- Brings 100 A out through the earthed wall of an alternator to the battery cable.
- Datum: the wall's inner face; outward is positive, in mm. The wall is 3.4 thick, with a 12 mm hole.
- Inside the wall lies a plastic insulator, 23 square, its floor 2.5 thick. The housing keeps it from turning. The plastic may see 15 MPa.
- Outside, in order: washer 2.5, disc spring 1.2, nut 6.7, cable eye up to 4, spring washer 1.4, nut 6.7. The cable's eye is for 5/16-18.
- Inside, in order: copper strap 1.5, spring washer 1.4, nut 6.7.
- The disc spring clamps the insulator with 1.23 kN, or 1.92 kN if pressed flat. Strap and cable nuts take 8 Nm.
- Engine bay, damp and shaken.
- 30,000 a year.

A stud with a collar in the middle serves both sides: the collar's outer face presses on the insulator, and its inner face takes the strap, metal on metal.

The collar is 16 mm square. Beyond the 12 mm hole that leaves 140 mm² backed by the wall, so even a flattened spring gives only about 14 MPa. A 14 mm collar would have about 80 mm², which gives 24 MPa and is too much. Being square, it also keeps the stud from turning in a matching pocket.

The threaded shank is 30 mm long outside, which leaves 1.6 mm beyond the last nut with the thickest cable eye, and 11.5 mm inside.

C10C steel is enough as a conductor: 21 mm of it at 39 mm² loses about 0.7 W at 100 A. It also suits cold heading from wire, which forms the wide collar without cutting. The threads are rolled, and zinc keeps off rust.

CAD program (FreeCAD, mm):

```python
"""Output stud. Threaded at both ends of a square collar. Its origin is the collar's outer face."""

import FreeCAD as App
import Part
from FreeCAD import Vector

# 5/16-18 UNC
d = 7.94
pitch = 25.4 / 18
square = 16
collar = 5
outer = 30
inner = 11.5

blank = (d - 0.65 * pitch) / 2

body = Part.makeBox(square, square, collar, Vector(-square / 2, -square / 2, -collar))
corners = [e for e in body.Edges if e.BoundBox.ZLength > collar / 2]
body = body.makeFillet(d / 4, corners)

down = Vector(0, 0, -1)
terminal_stud = body.multiFuse([
    Part.makeCylinder(blank, pitch),
    Part.makeCylinder(d / 2, outer - pitch, Vector(0, 0, pitch)),
    Part.makeCylinder(blank, pitch, Vector(0, 0, -collar), down),
    Part.makeCylinder(d / 2, inner - pitch, Vector(0, 0, -collar - pitch), down),
]).removeSplitter()

result = terminal_stud
Part.show(result)
```
